This piece holds the travel gearmotor of a pallet cart against a 10 mm steel wall and lets it slide to tension a chain of 62 pitches of 12.7 mm, up to 1.5 % wear. The gearbox has a 60 mm pilot and four M6 threads on a 70 mm circle; the wall has an opening 108 mm along the slide and 94 high, which must stay covered to keep chain grease from the electrics, and M8 threads 84 x 128 apart about the same centre. Two jack screws, 116 mm apart, push on one edge against a chain pull of up to 1.2 kN; 300 are needed a year.

Wear of 1.5 % on a 787 mm chain is 11.8 mm, so the motor must move by half of that, 5.9 mm. Four slots, 21 x 9 mm for M8 screws, let the plate slide 6 mm each way.

The plate is 124 mm long and 156 high. At the end of its slide it still overlaps the 108 mm opening by 2 mm, and above and below by 31. I cut it from 10 mm S355, thick enough for the jack screws to bear on its edge.

Outline and slots stay as the laser leaves them. The 60 mm pilot bore and the four 6.6 mm holes are machined in one set-up, because the bore centres the gearbox, and so the sprocket, and the holes must agree with it.

CAD program (CadQuery, mm):

```python
"""Travel mount."""

import math
import cadquery as cq

CLEAR = {3: 3.4, 4: 4.5, 5: 5.5, 6: 6.6, 8: 9, 10: 11}  # ISO 273 medium
PLATE = 10
TRAVEL_GEARBOX = dict(d=80, length=94, pilot=60, pcd=70, screw=6, shaft=20, shaft_l=40, ratio=10)
MOUNT_SIZE, MOUNT_BOLTS, MOUNT_SLIDE = (124, 156), (84, 128), 12  # the slots tension the chains


def grid(x_pitch, y_pitch, centre=(0, 0)):
    """The four corners of a bolt pattern."""
    return [(centre[0] + i * x_pitch / 2, centre[1] + j * y_pitch / 2) for i in (-1, 1) for j in (-1, 1)]


def bolt_circle(pcd, centre=(0, 0)):
    return grid(pcd / math.sqrt(2), pcd / math.sqrt(2), centre)


gearbox = TRAVEL_GEARBOX

plate = (
    cq.Workplane("XY")
    .rect(*MOUNT_SIZE)
    .extrude(PLATE)
    .edges("|Z")
    .fillet(8)
    .faces(">Z")
    .workplane()
    .hole(gearbox["pilot"])
    .pushPoints(bolt_circle(gearbox["pcd"]))
    .hole(CLEAR[gearbox["screw"]])
    .pushPoints(grid(*MOUNT_BOLTS))
    .slot2D(MOUNT_SLIDE + CLEAR[8], CLEAR[8])
    .cutThruAll()
)

result = plate
```
